Hold a small camera board behind the face of a robot. The lens axis is the origin; the reference plane is the end of two bosses in the face shell.

Those bosses are 4 across, piloted for 2 mm screws, and lie on the centreline, 20.5 above and 16 below the lens. The camera board is 25 wide and 24 high, with its middle 2.5 above the lens. Its back must lie 3.9 in front of the reference plane. It has four holes for 2 mm screws, 10.5 to either side, at lens height and 12.5 above. On its back is a flat-cable socket, 19 wide and 2 high, centred 6.5 below the lens, and the cable has to get out to the rear. Behind the plane 12 mm are free. The camera weighs 4 g and is fitted on the bench, then the unit goes in from behind. 10,000 a year.

The camera's screws face forward and the shell's face aft, so a flat plate between them suits both. It is 25 wide, like the camera board, 43.5 high and 1.8 thick, moulded in black ABS so that nothing shines round the lens.

Four posts, 3.9 long, set the camera's distance from the face. That leaves 1.9 behind the cable socket. Their pilots run on through the plate: a post alone would give a 2 x 6 screw too little depth, but post and plate together give 5.7, and the screw uses 4.9. The posts are 3.7 across at the tip, which keeps about 1 mm of wall round the pilot.

A slot of 18 x 7 just behind the socket lets the flat cable straight through to the rear. The two mounting holes lie beyond the camera's upper and lower edges, so its screws and the shell's bosses don't meet. The plate's flat back is against the cavity and the core forms the posts.

The model, in FreeCAD:

```python
"""Camera holder, in its place in the head: x runs aft and z up.
The lens axis lies at y = 0, z = EYE_Z, and the reference plane, the end of the shell's bosses, at x = HOLDER_X."""

import math
import FreeCAD as App
import Part
from FreeCAD import Vector

DRAFT, LEAST_DRAFT = 1, 0.6
SMALL_BOSS, SMALL_PILOT, SMALL_CLEAR = 4, 1.6, 2.3  # for 2 mm screws
EYE_Z = 1.5
CAMERA_X, CAMERA_T = -57.5, 1.1
CAMERA_HOLES = [(y, EYE_Z + z) for y in (-10.5, 10.5) for z in (0, 12.5)]  # Camera Module 3
HOLDER_X, HOLDER_T, HOLDER_W, HOLDER_SCREWS = -52.5, 1.8, 25, [(0, 22), (0, -14.5)]


def slope(angle):
    return math.tan(math.radians(angle))


def pin(y, z, d, tip, root, draft=LEAST_DRAFT):
    """A boss or a cored hole along x: d across at its tip, growing with the draft toward its root."""
    length = root - tip
    return Part.makeCone(d / 2, d / 2 + length * slope(draft), length, Vector(tip, y, z), Vector(1, 0, 0))


def pilot(y, z, d, mouth, floor):
    """The cored hole for a thread-forming screw: d across at its mouth."""
    return pin(y, z, d, mouth, floor, -LEAST_DRAFT)


def rounded_plate(z, width, height, radius):
    """A plate as thick as the holder, centred on y = 0 and z, with rounded corners."""
    box = Part.makeBox(HOLDER_T, width, height, Vector(HOLDER_X, -width / 2, z - height / 2))
    corners = [e for e in box.Edges if abs(e.CenterOfMass.x - HOLDER_X - HOLDER_T / 2) < 1e-4]
    return box.makeFillet(radius, corners)


(_, top), (_, bottom) = HOLDER_SCREWS
holder = rounded_plate((top + bottom) / 2, HOLDER_W, top - bottom + 7, 3)
holder = holder.cut(rounded_plate(EYE_Z - 7.5, 18, 7, 1.5))  # way for the flat cable
for y, z in HOLDER_SCREWS:
    holder = holder.cut(Part.makeCylinder(SMALL_CLEAR / 2, HOLDER_T, Vector(HOLDER_X, y, z), Vector(1, 0, 0)))

holder = holder.multiFuse([pin(y, z, SMALL_BOSS - 0.3, CAMERA_X + CAMERA_T, HOLDER_X, DRAFT) for y, z in CAMERA_HOLES])
for y, z in CAMERA_HOLES:
    holder = holder.cut(pilot(y, z, SMALL_PILOT, CAMERA_X + CAMERA_T, HOLDER_X + HOLDER_T))

result = holder.removeSplitter()
Part.show(result)
```
